A crawler's track shaft carries a bevel wheel at its inner end and a chain sprocket at its outer end. This part holds either one on the shaft.

- Shaft end: 12 mm diameter, tapped M5, and 0.5 mm below the wheel's face.
- The wheel's keyway is 4 mm wide and reaches 7.8 mm from the axis. The key must not creep out.
- An M5 screw with a 9 mm lock washer clamps with 4 kN.
- At the inner end, a pinion turns 15 mm from the shaft's axis.
- The outer end runs in wet grit.
- Needed: 96 a year, all alike.

Because the shaft ends 0.5 mm short, a plain disc bears on the wheel and not on the shaft, and the screw truly clamps. The disc is turned from 303 stainless bar, since half of them run wet.

The outside is 20 mm. That covers the keyway, whose corners lie 8.1 mm from the axis, and so keeps the key in. It also leaves 5 mm to the pinion at the inner end.

The disc is 3 mm thick. The clamp force bends it where it spans the wheel's 12 mm bore, with about 4000 N x 2.8 mm / π = 3.6 Nm. On the disc's 22 mm³ that is about 160 MPa, which 303 bears. The hole is 5.5 mm, for M5. A 1.2 mm chamfer breaks the outer edge.

The part in FreeCAD (millimetres):

```python
"""Shaft cap."""

import FreeCAD as App
import Part
from FreeCAD import Vector

CLEAR = {2: 2.4, 2.5: 2.9, 3: 3.4, 4: 4.5, 5: 5.5, 6: 6.6}


def turn(*points):
    """Revolves a half section of (diameter, z) points about z."""
    corners = [Vector(d / 2, 0, z) for d, z in points]
    section = Part.Face(Part.makePolygon(corners + corners[:1]))
    return section.revolve(Vector(0, 0, 0), Vector(0, 0, 1), 360)


cap = turn(
    (CLEAR[5], 0),
    (20 - 2 * 0.3, 0),
    (20, 0.3),
    (20, 3 - 1.2),
    (20 - 2 * 1.2, 3),
    (CLEAR[5], 3),
)

result = cap
Part.show(result)
```
